Two of these side plates make the walls of a welded box arm on a palletizing robot, so 300 a year. The arm has a pivot at each end, 1,175 mm apart. Take one pivot as datum. At both pivots a boss of 100 mm diameter goes through the plate and is welded in. Near the pivots the two plates' inner faces must be 156 mm apart, to straddle a hub.

The webs that close the box run from 200 to 935 mm. They are 124 mm wide between 290 and 845, and 156 at their ends. Each plate carries up to 22 kN along its length. A parallel arm comes close on one side, and leaves 87 mm from the line through the pivots. People handle these arms during service.

The neighbouring arm sets the depth. I round the ends at 85 mm about the pivots and join them straight, so the plate is 170 mm deep and passes with about 2 mm to spare.

Each wall must step out by 16 mm toward both pivots. A joggle in one plate does that without a joint. The steps lie at 230 to 290 and 845 to 905 mm, inside the length of the webs, which hold the plate where the offset load tries to bend it. The bend radius is 20 mm.

The plate is 7.94 mm S355. At a boss hole of 100.2 mm it keeps 69.8 × 7.94 = 554 mm², so 22 kN gives 40 MPa even if the boss carries nothing. The hole leaves 0.1 mm all round for fitting up.

Laser cutting makes outline and holes in one go, the press brake makes the joggles, and the edges are broken for the hands.

The model, in OpenSCAD:

```openscad
// Front arm side.

$fn = 180;

T8 = 7.94;
WELD_GAP = 0.1; // round a boss in its laser-cut hole
RATIO = 6;
AB = 235;
DE = (RATIO - 1) * AB;

BOSS_D = 100;
ARM_R = 85;
ARM_FLARE = 16;
ARM_BEND_R = 20;
JOGGLES = [230, 290, 845, 905];

eps = 0.1;

// The outline of a string drawn round equal discs at both pivots.
module wrapped() {
    hull()
        for (x = [0, DE])
            translate([x, 0])
                circle(ARM_R);
}

// The area above a path, up to the given height, with its bends rounded:
// the inside of a bend has the given radius, the outside adds the thickness.
module above(path, height, thickness, radius) {
    offset(r = -radius) offset(delta = radius)
        offset(r = radius + thickness) offset(delta = -radius - thickness)
            polygon(concat(path, [
                [path[len(path) - 1].x, height],
                [path[0].x, height]
            ]));
}

// The section of a bent sheet whose lower face follows the path.
// The sheet closes into a loop well above and beyond the arm.
module folded(path, thickness, radius) {
    difference() {
        above(path, 2 * ARM_R, thickness, radius);
        offset(delta = -thickness)
            above(path, 2 * ARM_R, thickness, radius);
    }
}

module drilled(diameter, depth) {
    translate([0, 0, -depth - eps])
        cylinder(d = diameter, h = depth + 2 * eps);
}

// The inner face of the arm's side, which steps out toward both pivots: [along the arm, outward].
// z = 0 lies on that face between the steps.
joggled = [
    [-2 * ARM_R, ARM_FLARE],
    [JOGGLES[0], ARM_FLARE],
    [JOGGLES[1], 0],
    [JOGGLES[2], 0],
    [JOGGLES[3], ARM_FLARE],
    [DE + 2 * ARM_R, ARM_FLARE]
];

module front_arm_side() {
    difference() {
        intersection() {
            rotate([90, 0, 0])
                linear_extrude(4 * ARM_R, center = true)
                    folded(joggled, T8, ARM_BEND_R);
            translate([0, 0, -1])
                linear_extrude(ARM_FLARE + T8 + 2)
                    wrapped();
        }
        for (x = [0, DE])
            translate([x, 0, ARM_FLARE + T8])
                drilled(BOSS_D + 2 * WELD_GAP, T8);
    }
}

front_arm_side();
```
